- Covers the back of a round motor housing on a drone's camera stabiliser, where thin leads turn into a hollow shaft.
- Datum: the housing's rim on its axis, z outward.
- Housing: moulded in PA6-GF30; 33 mm outside; bore 29.36 mm at the rim, narrowing by 1° a side, with a 0.5 mm chamfer at its mouth.
- Leads: they cross the bore's wall 4 mm inside the rim, and come within 2 mm of the rim's plane near the middle. Nothing may press on them.
- Three motor screws lie behind it, so a repairer must be able to take it off.
- It's in plain view, moves with the camera and weighs on small motors. No load but handling.
- Outdoors, dry, 0 to 35 °C.
- One per drone, 100,000 a year.

With no load to carry, this is a thin moulded cover in PC-ABS, which takes knocks and gives a clean visible face.

A ring spigot centres it. It reaches 2 mm into the bore, half the way to where the leads cross the wall. Outside it measures 29.16 mm at the root and 29.08 mm at the tip, so it follows the bore's taper with 0.2 mm of play across. Two mouldings need that much: each can be about 0.1 mm off at this size. With only 0.05 mm of play, a large spigot would be 0.15 mm too big for a small bore, and would jam and hold the cap off the rim. At worst the play puts the cap 0.2 mm off centre. The root has a 0.4 mm radius, which fits into the housing's 0.5 mm chamfer and lets the cap sit flat on the rim.

The middle is hollow up to z = 1.3, so the leads have about 3 mm free before they meet the roof. The roof is 1.3 mm thick and the spigot about 1.1 mm, which keeps the weight down.

The cap is 32.6 mm across, a little inside the housing's 33 mm, so a slight offset doesn't show as an overhang. Adhesive film holds it, and peels for repair.

CAD program (CadQuery, mm):

```python
"""Roll cap. Closes the cup behind the roll motor; z = 0 is the cup's rim."""

import math
import cadquery as cq

COVE = 0.8

CUP_R = 16.5
CUP_LEAD_IN = 0.5


def toward(p, q, distance):
    """The point so far from p on the way to q."""
    t = distance / math.dist(p, q)
    return p[0] + t * (q[0] - p[0]), p[1] + t * (q[1] - p[1])


# corners of the half section (radius, height); an arc starts so far from its corner
top, crown, brim = (0, 2.6), (CUP_R - 1.6, 2.6), (CUP_R - 0.25, 1)
rim, root, tip = (CUP_R - 0.2, 0), (CUP_R - 1.92, 0), (CUP_R - 1.96, -2)
inner_tip, inner_root, ceiling = (CUP_R - 3, -2), (CUP_R - 3.1, 1.3), (0, 1.3)

crown_blend = min(1, 0.46 * math.dist(crown, brim))
root_blend = CUP_LEAD_IN - 0.1

# the spigot has 0.2 mm of play across in the cup's bore, for the scatter of both mouldings
result = (
    cq.Workplane("XZ")
    .moveTo(*top)
    .lineTo(*toward(crown, top, crown_blend))
    .tangentArcPoint(toward(crown, brim, crown_blend), relative=False)
    .lineTo(*brim)
    .lineTo(*rim)
    .lineTo(*toward(root, rim, root_blend))
    .tangentArcPoint(toward(root, tip, root_blend), relative=False)
    .lineTo(*tip)
    .lineTo(*inner_tip)
    .lineTo(*toward(inner_root, inner_tip, COVE))
    .tangentArcPoint(toward(inner_root, ceiling, COVE), relative=False)
    .lineTo(*ceiling)
    .close()
    .revolve(360, (0, 0, 0), (0, 1, 0))
)
```
